- Brings a gate signal from a circuit up to a push-on receptacle, 2.8 × 0.8 mm to IEC 61210, pushed with up to 53 N.
- Datum: blade axis; z is height above the heat sink. The blade's width lies along y and its tip is at z 33.
- Epoxy surrounds it from z 16.5 to 24.5, with soft gel below. It passes a hole 2.2 × 4.2 mm (x, y).
- Solder pad: top at z 5.23, x −4.2 to 0.8, y 4.3 to 7.1. Another foot occupies x −0.6 to 0.6.
- A power bar passes below, up to z 10.5 and out to y 2.7. Keep 1.5 mm away.
- The case moves against the pad as temperature swings by 80 K.
- 180,000 a year.

The standard fixes the blade: 0.8 mm thick, 2.8 mm wide, a 1.2 mm detent hole 1.55 mm from the tip, and a bevelled tip. Brass is stiff enough for the blade and tins well. A progressive die makes the blank, and the bevels are ground.

Two ends need opposite things. The blade must stand firm, so its full width continues down to z 19.5, inside the epoxy, with a second hole at z 21.5 as a key. The bond sees 53 N/(7.2 × 5 mm²) = 1.5 MPa. Above the epoxy, 8.5 mm stays free.

The solder foot must not be pulled, so below the blade only a 1.2 mm tail continues. It cranks 5.9 mm sideways at z 12.4 to 13.6, 1.9 mm above the power bar, then bows out to x −4.3 and back. The foot has 2 × 2.2 mm of flat and ends at x −1.1, clear of its neighbour.

The part in OpenSCAD (millimetres):

```openscad
// Gate tab.

$fn = 96;
eps = 0.01;

BASE_W = 48;
BASE_T = 4;
WELL_PITCH = 6;
POLE_Y = 13.7;
RUN_Z = 10;
JOG_R = 0.4;
TAB_W = 2.8;
TAB_T = 0.8;
TAB_Z = 33;
TAB_HOLE = 1.2;
TAB_HOLE_DROP = 1.55;
TAB_LEAD = 0.6;
TAB_BEVEL = 10;
TAB_BEVEL_L = 1;
// the blade's lower end and a second hole key it in the resin
BLADE_Z = 19.5;
ANCHOR_Z = 21.5;
// a slender tail with a crank and a bow lies free in the gel
TAIL_W = 1.2;
TAIL_Y = 19.6;
TAIL_JOG_Z = [12.4, 13.6];
TAB_HEEL = -4.3;
TAB_FOOT_L = 2;
TAB_FOOT_W = 2.2;
CERAMIC_T = 0.63;
FOIL_T = 0.3;
CERAMIC_Z = BASE_T + FOIL_T;
TRACK_Z = CERAMIC_Z + CERAMIC_T;
CHIP_Z = TRACK_Z + FOIL_T;

function unit(v) = v / norm(v);
function left(v) = [-v.y, v.x];

// One side of a strip, at a distance to the left of a centre line with square bends of radius r.
function edge(path, r, distance) =
    let (n = len(path), d = [for (i = [0 : n - 2]) unit(path[i + 1] - path[i])])
    [
        path[0] + distance * left(d[0]),
        for (i = [1 : n - 2])
            let (centre = path[i] + r * (d[i] - d[i - 1]),
                 bend = r - sign(cross(d[i - 1], d[i])) * distance)
            for (k = [0 : $fn / 4])
                let (a = 360 * k / $fn)
                centre + bend * (sin(a) * d[i - 1] - cos(a) * d[i]),
        path[n - 1] + distance * left(d[n - 2])
    ];

// Side view of a strip of thickness t along a centre line, bent to an inside radius of t.
module section(path, t) {
    near = edge(path, 1.5 * t, t / 2);
    far = edge(path, 1.5 * t, -t / 2);
    polygon(concat(near, [for (i = [len(far) - 1 : -1 : 0]) far[i]]));
}

// Outline of a strip that steps from one [middle, width] to another across a bar.
module jog(low, high, bar, ends) {
    y0 = min(low[0] - low[1] / 2, high[0] - high[1] / 2);
    y1 = max(low[0] + low[1] / 2, high[0] + high[1] / 2);
    offset(r = JOG_R) offset(delta = -JOG_R)
        offset(r = -JOG_R) offset(delta = JOG_R)
            union() {
                translate([low[0] - low[1] / 2, ends[0]])
                    square([low[1], bar[1] - ends[0]]);
                translate([y0, bar[0]])
                    square([y1 - y0, bar[1] - bar[0]]);
                translate([high[0] - high[1] / 2, bar[0]])
                    square([high[1], ends[1] - bar[0]]);
            }
}

// Front view of the blade, with its lead-in chamfers.
module blade() {
    polygon([
        [-TAB_W / 2, BLADE_Z],
        [TAB_W / 2, BLADE_Z],
        [TAB_W / 2, TAB_Z - TAB_LEAD],
        [TAB_W / 2 - TAB_LEAD, TAB_Z],
        [-TAB_W / 2 + TAB_LEAD, TAB_Z],
        [-TAB_W / 2, TAB_Z - TAB_LEAD]
    ]);
}

// Centre line from the upright leg, out and back, to the toe of the solder foot.
FOOT_Z = CHIP_Z + TAB_T / 2;
TAB_PATH = [
    [0, TAB_Z],
    [0, RUN_Z],
    [TAB_HEEL, RUN_Z],
    [TAB_HEEL, FOOT_Z],
    [TAB_HEEL + 1.5 * TAB_T + TAB_FOOT_L, FOOT_Z]
];

face = TAB_T / 2;
tip = TAB_T / 2 - TAB_BEVEL_L * tan(TAB_BEVEL);

// Side view of the tab with its bevelled tip.
module tab_side() {
    run = eps * tan(TAB_BEVEL);
    difference() {
        section(TAB_PATH, TAB_T);
        // opens the receptacle's springs
        for (side = [0, 1])
            mirror([side, 0])
                polygon([
                    [face + run, TAB_Z - TAB_BEVEL_L - eps],
                    [face + run, TAB_Z + eps],
                    [tip - run, TAB_Z + eps]
                ]);
    }
}

module gate_tab() {
    difference() {
        intersection() {
            rotate([90, 0, 0])
                linear_extrude(2 * BASE_W, center = true)
                    tab_side();
            union() {
                rotate([90, 0, 90])
                    linear_extrude(2 * WELL_PITCH, center = true)
                        union() {
                            jog([TAIL_Y - POLE_Y, TAIL_W], [0, TAIL_W], TAIL_JOG_Z, [0, ANCHOR_Z]);
                            blade();
                        }
                translate([TAB_HEEL + 1.5 * TAB_T, TAIL_Y - POLE_Y - TAB_FOOT_W / 2, CHIP_Z - 2 * TAB_T])
                    cube([WELL_PITCH, TAB_FOOT_W, 4 * TAB_T]);
            }
        }
        for (z = [TAB_Z - TAB_HOLE_DROP, ANCHOR_Z])
            translate([0, 0, z])
                rotate([0, 90, 0])
                    cylinder(d = TAB_HOLE, h = 2 * TAB_T, center = true);
    }
}

gate_tab();
```
